Where a parachute's bridle is shackled to a UAV, an upright metal ear rises through a 50 mm hole in the top hatch. Rain falling on that hole must be kept out of the body.

Datum: the ear's shoulders, which are level.

- At the datum the ear is 12 mm thick and 40 mm long. A shoulder 3 mm wide projects at each end.
- Above, the ear narrows to a rounded top, so the part can be lowered over it.
- The shackle's two eyes begin 3.1 mm above the datum, on both sides of the ear.
- The hatch slopes gently outward and aft below; within 7 mm of the hole's edge, its nearest point is about 1 mm under the datum. Inboard it climbs to 30 mm above the datum, so rain runs down it toward the hole.
- The part carries no bridle load. It must not rattle away, and comes off without tools once the shackle is removed.
- 24 a year.

The ear and the shackle already offer a way to hold a cover, so I use a flat disc trapped between them. It rests on the two shoulders, and the shackle's eyes stand 0.1 mm above it before paint. No screw or glue is needed.

The disc is 3 mm aluminium 6061, laser-cut and painted. At 64 mm across, it overhangs the 50 mm hole by 7 mm all round. Its slot is 40.4 × 12.4 mm, 0.2 mm clear of the ear on each side, and leaves 2.8 mm of seat on each shoulder.

It works as an umbrella against falling rain. The gap between it and the sloping hatch runs from 1 mm on the high side to about 8 mm on the low side. The hole has no raised edge, so with the disc alone, water running down the hatch would pass under the rim into the hole, and so would rain that drips off the disc's high side.

A dam on the hatch stops both: a bead of sealant under the disc's overhang, between the hole's edge and the rim, all the way round except for the outboard aft quarter, where the hatch is lowest. Lay it a little higher than the datum, or 4 mm high where the gap is wider than that, grease the disc's underside and press the disc down onto the shoulders while the bead is soft. The bead leads the water past the hole, and the greased disc still lifts off by hand once it has cured. The low quarter stays open, and so does the gap above the bead's ends, so some driven spray can still get in.

Rain would also seep down the ear's two long sides, where the 0.2 mm gaps have no shoulder below. They are filled with waterproof grease at each fitting, which still lets the disc lift off by hand.

The part in CadQuery (millimetres):

```python
"""Bridle cap. Lies on the ear's shoulders, under the shackle, and keeps rain out of the hatch's hole."""

import cadquery as cq

SLIP = 0.2  # gap between the ear and the slot, on each side
FIREWALL_X = -196
NOSE_JOINT = 880
FRAMES = {"cowl": (FIREWALL_X - 9, 8), "rear": (FIREWALL_X, 8), "gear": (-4, 8), "drag": (77.5, 6), "main": (248, 12), "tank": (500, 8),
          "joint": (NOSE_JOINT - 4, 8), "lug": (910, 12), "radio": (1266, 8), "steering": (1650, 4), "battery": (1916, 8)}
BRIDLE_T = 12
BRIDLE_EYE = (225, 986.1)
BRIDLE_HOLE = 50
BRIDLE_EAR = 2 * (FRAMES["main"][0] - BRIDLE_EYE[0])

result = (
    cq.Workplane("XY")
    .circle(BRIDLE_HOLE / 2 + 7)  # the overhang covers a bead of sealant on the hatch, which keeps running water from the hole
    .rect(BRIDLE_EAR - 6 + 2 * SLIP, BRIDLE_T + 2 * SLIP)
    .extrude(3)
)
```
